A pet hair roller has a hollow handle in two halves. This part is the finger side; it closes the handle and backs up a thumb latch.

Distances run level, rearward from the head's drum axis; "up" is away from the cloth.
- Seam: 14 mm up at 31 mm, rising rearward at 22 degrees.
- Rebate inside the other half's edge, from 40 mm rearward: 1.4 mm deep, with 1 mm of wall left outside it.
- Outline: about 40 mm wide at the head, 30 at 51 mm, 36 at 105 mm, with a round end at 146 mm.
- Sockets in the other half: 2.5 mm bore, 7 deep, vertical; two at 43 mm, 8.6 either side of centre, and two on centre at 72 and 114 mm.
- A notch 5.6 mm wide in the head's rear wall, at 31 mm, with its catching edge 23 mm up.
- Latch spring: vertical, at 48 mm, 4.5 mm bore, seated 16 mm up. The latch must stop 21.5 mm up.
- Latch pivot stubs, 3.2 mm thick, at 35.3 mm and 17.6 mm up, 7 mm either side, to be kept in their open saddles.
- Three fingers grip it, pushing up to 50 N. It hangs on an 8 mm peg.
- 300,000 a year, assembled without tools.

The cover has to locate, hold and serve the latch in one push, so everything on it points along the closing direction. That also suits a straight-pull ABS moulding.

The shell is 2 to 2.2 mm thick. A 1.2 mm lip along the seam locates the edge. Four pins enter the sockets; each has six crush ribs, which measure 0.4 mm more across than the bore at the root and take up moulding scatter. At the head, where the cover could gape, a 5 mm wide hook with a 1.3 mm barb snaps into the notch.

Two ribs, 7 mm either side of centre, close the pivot saddles. A post at 48 mm centres the spring, and its end at 21.5 mm up is the latch's stop.

Three hollows, 3.5 mm deep and 23 mm apart along the handle, take the fingers. The inner wall follows them, so there is no thick plastic to sink. The hanging hole is 11.7 mm at the seam and flares outward.

CAD program (CadQuery, mm):

```python
"""Handle cover. The origin is on the drum's axis; +z points toward the cloth, so the brief's up is -z, and rearward is -y."""

from math import cos, hypot, radians, sin, tan
import cadquery as cq

WALL = 2
RIB = 1.4
PLAY = 0.3
DRAFT, RIB_DRAFT, EDGE_R = 1, 0.5, 1
HIGH, DEEP, FAR = 20, -45, 150  # beyond the head
REAR_Y = -31
TOP_Z = -33
REAR_R = 19
SEAM_Z, SEAM_SLOPE, GRIP_WALL, LIP, LIP_Y = TOP_Z + REAR_R, 22, 2.2, 1.2, -40  # raked, so that the head lies level in a natural grip
GRIP, TAIL, COVER_H = [(-51, 14.9), (-66, 15.9), (-84, 17.3), (-105, 18.2)], 41, 11.3
COVER_ROWS = [(-30, 20.5, 20.5), (-33, 18.8, 18.8), (-36, 16.5, 15.8), (-39, 15.3, 13.7), (-44, 14.8, 12.1)] + [(*row, COVER_H) for row in GRIP]
HOLLOW_Y, HOLLOW_PITCH, HOLLOW_DEPTH, HOLLOW_R, HOLLOW_HALF = -82.3, 21.5, 3.5, 17, 33
HOLE_Y, HOLE_R, HOLE_LAND, HOLE_FLARE, HOLE_WALL = -129, 5.8, 3.2, 14, 1.5
CROSS_RIBS = (-72, -93, -114)
PEGS = [(-8.6, -43), (8.6, -43), (0, CROSS_RIBS[0]), (0, CROSS_RIBS[-1])]
PEG_R = 1.25
PEG_L = 5.5
PEG_TIGHT = 0.4
COVER_Y, HOOK_W, HOOK_Z, HOOK_BARB = REAR_Y - 0.35, 5, -23.3, 1.3  # the cover's snap hook
ROCKER_Z = -17.6
SADDLE_X = 7
POST_Y = -48
POST_R = 1.6
STOP_Z = -21.5
SEAT_Z = -30
SPRING_FITTED = 14
SIDES = (-1, 1)


def lean(height, angle=DRAFT):
    return height * tan(radians(angle))


def polar(radius, angle):
    """(y, z) at an angle from +z toward +y."""
    return radius * sin(radians(angle)), radius * cos(radians(angle))


def seam_z(y):
    return SEAM_Z + lean(y - REAR_Y, SEAM_SLOPE)


def band(y0, y1, z0=DEEP, z1=HIGH, draft=0):
    """A rectangle in the side view; with draft it narrows toward z1."""
    step = lean(abs(z1 - z0), draft)
    return [(y0, z0), (y1, z0), (y1 - step, z1), (y0 + step, z1)]


def bar(view, half):
    """A side view drawn out to half its length each way."""
    return cq.Workplane("YZ").polyline(view).close().extrude(half, both=True)


def plate(view, half, level, x=0):
    """The same with draft: half holds at that level, and grows toward +z."""
    edge = [(half + lean(z - level, RIB_DRAFT), z) for z in (DEEP - 1, HIGH + 1)]
    outline = edge + [(-u, z) for u, z in edge[::-1]]
    front = cq.Workplane("XZ").polyline(outline).close().extrude(FAR, both=True)
    return bar(view, half + 1).intersect(front).translate((x, 0, 0))


def post(x, y, tip, root, radius):
    """A round post with draft, of that radius at its tip."""
    height = abs(root - tip)
    return cq.Solid.makeCone(radius, radius + lean(height, RIB_DRAFT), height, cq.Vector(x, y, tip), cq.Vector(0, 0, root - tip))


def turned(*points):
    """A half section in the XZ plane, revolved."""
    return cq.Workplane("XZ").polyline(points).close().revolve(360, (0, 0, 0), (0, 1, 0))


def grip(wall=0):
    """The cover's half of the handle. With wall, the room in it, which reaches past the seam."""
    past = LIP + PLAY if wall else 0
    guide, rake, stations, sections = cq.Edge.makeSpline([cq.Vector(*row) for row in COVER_ROWS]), lean(1, SEAM_SLOPE), [], []
    for k in range(26):
        y, half, high = guide.positionAt(k / 26).toTuple()
        dy, dw, dh = guide.tangentAt(k / 26).toTuple()
        stations.append((y, half - wall * hypot(1, dw / dy), high - wall * hypot(1, dh / dy + rake)))
    y, half, high = COVER_ROWS[-1]
    for angle in (0, 6, 12, 18, 25, 32, 39, 46, 54, 62, 70, 78, 86):  # the rounded tail
        along, across = polar(1, angle)
        stations.append((y - (TAIL - wall) * along, (half - wall) * across ** 0.85, (high - wall * hypot(1, rake)) * across ** 0.75))
    for y, half, high in stations:
        poles = [(half, 0), (half - high / 20, 0.8), (0.8 * half, 1.2)]
        poles += [(-x, up) for x, up in poles[::-1]]
        poles = [cq.Vector(x, y, seam_z(y) + up * (high + past) - past) for x, up in poles]
        sections.append(cq.Wire.assembleEdges([cq.Edge.makeBezier(poles), cq.Edge.makeLine(poles[-1], poles[0])]))
    return cq.Workplane(obj=cq.Solid.makeLoft(sections))


def lip(inset):
    """The step in the handle's seam that locates the cover."""
    base = sorted(grip(inset).faces().vals(), key=lambda face: face.Area())[-2]
    outline = cq.Face.makeFromWires(base.outerWire()).translate(cq.Vector(0, 0, PLAY))
    step = cq.Solid.extrudeLinear(outline, cq.Vector(0, 0, LIP + 1))
    return cq.Workplane(obj=step).cut(bar(band(LIP_Y, FAR), FAR))


def hanging_hole(wall=0):
    radius, past, flare = HOLE_R + wall, 4, 18
    waist = radius + lean(HOLE_LAND + past)
    section = [(0, -past), (radius, -past), (waist, HOLE_LAND), (waist + lean(flare - HOLE_LAND, HOLE_FLARE), flare), (0, flare)]
    return turned(*section).translate((0, HOLE_Y, seam_z(HOLE_Y)))


def finger_hollows(wall=0):
    half, radius = HOLLOW_HALF + wall, HOLLOW_R + wall
    barrel = (
        cq.Workplane("XY")
        .moveTo(-half, 0)
        .ellipseArc(half, radius, 180, 360)
        .close()
        .revolve(360, (0, 0, 0), (1, 0, 0))
        .translate((0, 0, HOLLOW_R - HOLLOW_DEPTH))
        .rotate((0, 0, 0), (1, 0, 0), SEAM_SLOPE)
    )
    return [barrel.translate((0, y, seam_z(y) + COVER_H)) for y in (HOLLOW_Y - HOLLOW_PITCH, HOLLOW_Y, HOLLOW_Y + HOLLOW_PITCH)]


def cross_rib(y, tip, root):
    half = RIB / 2
    return bar(band(y - half, y + half, tip, root, -RIB_DRAFT), HIGH)


def cover_front(wall=0):
    """What lies ahead of the cover's front wall."""
    return bar(band(COVER_Y - wall + lean(SEAM_Z - HOOK_Z, RIB_DRAFT), FAR, HOOK_Z, HIGH, -RIB_DRAFT), FAR)


def peg():
    """A pin with a lead-in and six crush ribs, which at their root stand PEG_TIGHT over its socket's size."""
    core, crest, tip = PEG_R - 0.1, PEG_R + PEG_TIGHT / 2, -LIP - PEG_L - 1
    down = cq.Workplane("XY").workplane(invert=True)
    pin = down.circle(core).extrude(-tip, taper=RIB_DRAFT)
    ribs = (
        cq.Workplane("XY")
        .workplane(invert=True)
        .polarArray(core - 0.2, 0, 360, 6)
        .polygon(4, 2 * (crest - core + 0.2))
        .extrude(-tip, taper=RIB_DRAFT)
    )
    lead_in = turned((0, tip), (core - PLAY, tip), (crest + PLAY, tip + 2), (crest + PLAY, 0), (0, 0))
    return pin.union(ribs).intersect(lead_in)


def make_handle_cover():
    """The finger side of the handle; it shuts the button's saddles and seats its spring."""
    seat = SEAT_Z + SPRING_FITTED
    hook = [(COVER_Y - RIB, SEAM_Z + 1), (COVER_Y + PLAY, SEAM_Z + 1), (COVER_Y + PLAY, HOOK_Z), (COVER_Y + HOOK_BARB, HOOK_Z),
            (COVER_Y + HOOK_BARB, HOOK_Z - 0.5), (COVER_Y - PLAY, HOOK_Z - 2.8), (COVER_Y - RIB + 0.2, HOOK_Z - 2.8)]

    room = grip(GRIP_WALL).cut(cover_front(WALL)).cut(hanging_hole(HOLE_WALL))
    for hollow in finger_hollows(WALL):
        room = room.cut(hollow)
    for side in SIDES:
        room = room.cut(plate(band(LIP_Y + 1, REAR_Y, DEEP, HIGH, -RIB_DRAFT), RIB / 2, ROCKER_Z, side * SADDLE_X))
    room = room.cut(cross_rib(POST_Y, seat, 0)).cut(post(0, POST_Y, seat, 0, POST_R + 0.1))
    for x, y in PEGS:
        room = room.cut(post(x, y, seam_z(y) - WALL, HIGH, PEG_R + PEG_TIGHT / 2 + 0.05))

    cover = grip().cut(cover_front()).faces(">Y").edges(">Z").fillet(1.5 * EDGE_R)
    cover = cover.union(lip(GRIP_WALL / 2 + 0.05)).union(plate(hook, HOOK_W / 2, SEAM_Z).cut(cover_front()))
    cover = cover.cut(hanging_hole())
    cover = cover.faces("%CONE").faces(">Z").edges("%BSPLINE").fillet(1.5 * EDGE_R)
    for hollow in finger_hollows():
        cover = cover.cut(hollow)
    cover = cover.cut(room)
    pin = peg()
    for x, y in PEGS:
        cover = cover.union(pin.translate((x, y, seam_z(y) + 1)))
    return cover.union(post(0, POST_Y, STOP_Z, seat + 1, POST_R))


result = make_handle_cover()
```
